The sensor mast of a pallet truck stands on two posts, and this is the left one, 300 a year. Heights are from the top of the foot plate on which it stands. The sensor head sits at 1206 mm. A shelf for the tiller's bearing is welded on at 110 to 122, and a screen is clamped on near 900. The posts' centres are 186 mm apart, and the deck they pass through has a notch 43 mm wide.

Five data leads up to 5 mm thick enter from the inner side at 47 mm and run up out of sight; the screen's lead leaves inwards at 942. A deck keeper needs two M3 threads in front, 20 mm apart at 229, and accessories need 5 mm holes behind at 335 and 435. A person leaning on the screen puts 150 N fore and aft on this post at 950 mm.

The leads have to disappear and the sensors need a steady stand, so the post is a closed tube: S235, 40 x 50 mm with 3 mm walls, sawn to 1206 mm, drilled and tapped. The 50 mm side lies fore and aft, the way people push. There 150 N at 950 mm makes 143 N m, about 20 MPa, and moves the tube just over 1 mm at that height. A 40 mm width passes the deck's notch with 1.5 mm on each side.

The leads enter through a 26 mm hole near the foot, where bending is highest. It is in the middle of the inner face, on the neutral line for fore-and-aft pushes, so it costs almost no strength. The screen's lead has a 12 mm hole in the same face. Both take grommets. The keeper's two M3 threads are cut straight into the 3 mm front wall, and the accessory holes are in the rear one.

CAD program (build123d, mm):

```python
"""Left post. z counts from the floor: the top of the foot plate, where the brief's heights start, is at z = 578. The front is at -y, the inner side at +x."""

import math
from build123d import *

SIDES = (-1, 1)  # left, right
BRIDGE_Z, BRIDGE_T = 556, 10
BRIDGE_TOP = BRIDGE_Z + BRIDGE_T
POST_W = 40
POST_D = 50
POST_WALL = 3
POST_TOP = 1784
FOOT_T = 12
POST_HOLE_Z, SCREEN_HOLE_Z, SCREEN_HOLE, KEEPER_Z = 625, 1520, 12, 795
POST_EYE = 5
POST_EYE_Z = (913, 1013)
GROMMETS = (26, 36)
X, Y, Z = Vector(1, 0, 0), Vector(0, 1, 0), Vector(0, 0, 1)
SUB = Mode.SUBTRACT


def sin(angle):
    return math.sin(math.radians(angle))


def tan(angle):
    return math.tan(math.radians(angle))


def level(z):
    """Sketch plane for (x, y), looking up."""
    return Plane.XY.offset(z)


def crosswise(y):
    """Sketch plane for (x, z), looking forward."""
    return Plane.XZ.offset(-y)


def at(point, way=Z, along=None):
    """A place whose z axis points the given way."""
    way = Vector(way).normalized()
    return Plane(Vector(point), x_dir=along or (Y if abs(way.X) > 0.99 else X - way * way.X), z_dir=way).location


def both(points):
    """The points on the left, then on the right."""
    return [(s * p[0], *p[1:]) for s in SIDES for p in points]


def outline(corners):
    """A polygon of (u, v) or (u, v, corner radius)."""
    spots, ends, arcs = [Vector(*c[:2]) for c in corners], [], []
    for k, corner in enumerate(corners):
        here, r = spots[k], corner[2] if len(corner) > 2 else 0
        back, on = (spots[k - 1] - here).normalized(), (spots[(k + 1) % len(spots)] - here).normalized()
        half = back.get_angle(on) / 2
        ends.append((here + back * (r / tan(half)), here + on * (r / tan(half))))
        arcs.append([Edge.make_three_point_arc(ends[k][0], here + (back + on).normalized() * (r / sin(half) - r), ends[k][1])] if r else [])
    edges = [e for k in range(len(spots)) for e in (Edge.make_line(ends[k - 1][1], ends[k][0]), *arcs[k])]
    return Face(Wire(edges))


def oblong(u0, v0, u1, v1, r=0):
    return outline([(u0, v0, r), (u1, v0, r), (u1, v1, r), (u0, v1, r)])


def centred(w, h, r=0, centre=(0, 0)):
    return oblong(centre[0] - w / 2, centre[1] - h / 2, centre[0] + w / 2, centre[1] + h / 2, r)


def slab(plane, face, t, mode=Mode.ADD):
    """Extrudes a face from the plane along its normal."""
    extrude(plane * face, amount=abs(t), dir=plane.z_dir * math.copysign(1, t), mode=mode)


def sunk(plane, points, profile):
    """Cuts a hole of that (radius, depth) profile at each point, against the plane's normal."""
    tool = Solid.revolve(Plane.XZ * outline([(r, -depth) for r, depth in profile]), 360, Axis.Z)
    add([tool.moved(plane.location * Pos(*p[:2])) for p in points], mode=SUB)


def holes(plane, points, d, depth):
    sunk(plane, points, [(0, 0), (d / 2, 0), (d / 2, depth), (0, depth)])


def facing(point, way, along=None):
    return Plane(at(point, way, along))


FOOT_TOP = BRIDGE_TOP + FOOT_T
s = -1

with BuildPart() as p:
    slab(level(FOOT_TOP), centred(POST_W, POST_D, 1.5 * POST_WALL), POST_TOP - FOOT_TOP)
    slab(level(FOOT_TOP), centred(POST_W - 2 * POST_WALL, POST_D - 2 * POST_WALL, POST_WALL / 2), POST_TOP - FOOT_TOP, SUB)
    inner = facing((-s * POST_W / 2, 0, 0), -X * s, -Y * s)
    holes(inner, [(0, POST_HOLE_Z)], GROMMETS[0], POST_WALL)  # cables
    holes(inner, [(0, SCREEN_HOLE_Z)], SCREEN_HOLE, POST_WALL)
    holes(crosswise(-POST_D / 2), both([(10, KEEPER_Z + 12)]), 3, POST_WALL)
    holes(facing((0, POST_D / 2, 0), Y, -X), [(0, z) for z in POST_EYE_Z], POST_EYE, POST_WALL)

result = p.part
```
